A servo motor's stator, 55 mm across and 44 mm long, is bonded into this part, which carries its heat outward and its torque, 3.8 N m at most, to the end covers. The motor's earth lead ends on the upper cover, and earths the lower cover and the metal below it through this part. Lengths run from the lower cover's face: the upper cover lies at 70 mm, the stator starts at 13 mm, and each cover has a 55 mm spigot 2.5 mm long. Four M4 screws run right through at 30.75 mm radius (60°, 120°, 240°, 300°). M3 screws from below, at 100° and 270°, and from above, at 90° and 260°, enter 7 mm at the same radius. Three 1.8 mm leads leave through a rubber bush at 180°, 61 mm up. The housing outside is 70 mm across around 90° and 270°, where thermal pads are squeezed to 1 mm, and is open at 180° for the leads. Plan for 10,000 a year.

The shape is a plain tube with close bores, so it starts as extruded 6063, which conducts heat well, and is faced and bored on a lathe. It stays bare, since anodising or paint would insulate the end faces that pass the earth on. The outside is 68 mm, so the pads fill the gap to the housing.

The 55 mm bore takes the stator and both spigots. A ledge 1.5 mm long, narrowed to 53.5 mm, stops the stator at 13 mm, so its position doesn't depend on a fixture while the bond sets.

The wall is 6.5 mm. The through screws' 4.5 mm holes run inside it and leave 1 mm of metal on either side, so they have to be drilled true over the full 70 mm. The M3 holes are tapped 8 mm deep from each end. An 8 mm hole at 61 mm, above the stator's iron, lets the leads out through their bush.

The model, in CadQuery:

```python
"""Motor frame."""

import cadquery as cq
from math import cos, radians, sin, tan


def polar(r, angles):
    return [(r * cos(radians(a)), r * sin(radians(a))) for a in angles]


TAP_DRILL = {3: 2.5, 4: 3.3, 5: 4.2, 6: 5, 12: 10.5}
CLEAR = {3: 3.4, 4: 4.5, 5: 5.5, 6: 6.6}
POINT = tan(radians(31))  # height of a 118 degree drill point over its radius
EDGE = 0.5
MOTOR_D = 68
MOTOR_L = 80
STATOR_D = 55
STACK_Z = 13
SHIELD_T = 5
FRAME_L, FRAME_LEDGE, LEDGE_L, LEAD_HOLE, LEAD_Z = MOTOR_L - 2 * SHIELD_T, 53.5, 1.5, 8, 61
TIE_R = 30.75
TIE_ANGLES = (60, 120, 240, 300)
TIES = polar(TIE_R, TIE_ANGLES)
SHIELD_SCREWS = polar(TIE_R, (100, 270))
FRAME_TAP = 8
FRAME_DRILL = 9


def barrel(d, z0, z1, low=EDGE, high=EDGE):
    """The contour of a cylinder with chamfered ends; negative chamfers open a bore."""
    r = d / 2
    return [(r - low, z0), *[(r, z0 + abs(low))] * bool(low), *[(r, z1 - abs(high))] * bool(high), (r - high, z1)]


def tapped(size, thread_depth, depth):
    """What a drill, and a tap after it, take out, upwards from the origin."""
    r, thread_r = TAP_DRILL[size] / 2, size / 2
    return (
        cq.Workplane("XZ")
        .polyline([(0, 0), (thread_r, 0), (thread_r, thread_depth), (r, thread_depth), (r, depth), (0, depth + POINT * r)])
        .close()
        .revolve(360, (0, 0, 0), (0, 1, 0))
    )


FRAME_OUTSIDE = barrel(MOTOR_D, 0, FRAME_L, 0.3, 0.3)
FRAME_INSIDE = [*barrel(STATOR_D, 0, STACK_Z - LEDGE_L, -0.4, 0), *barrel(FRAME_LEDGE, STACK_Z - LEDGE_L, STACK_Z, 0, 0), *barrel(STATOR_D, STACK_Z, FRAME_L, 0, -0.4)]

# the top screw holes are the bottom ones with the frame turned over about X
screw_hole = tapped(3, FRAME_TAP, FRAME_DRILL).val()
bottom_holes = cq.Workplane("XY").pushPoints(SHIELD_SCREWS).eachpoint(lambda loc: screw_hole.moved(loc))
top_holes = bottom_holes.rotate((0, 0, FRAME_L / 2), (1, 0, FRAME_L / 2), 180)

tie_holes = cq.Workplane("XY").pushPoints(TIES).circle(CLEAR[4] / 2).extrude(FRAME_L)
lead_hole = cq.Workplane("YZ", origin=(0, 0, LEAD_Z)).circle(LEAD_HOLE / 2).extrude(-MOTOR_D)

result = (
    cq.Workplane("XZ")
    .polyline(FRAME_OUTSIDE + FRAME_INSIDE[::-1])
    .close()
    .revolve(360, (0, 0, 0), (0, 1, 0))
    .cut(tie_holes)
    .cut(bottom_holes)
    .cut(top_holes)
    .cut(lead_hole)
)
```
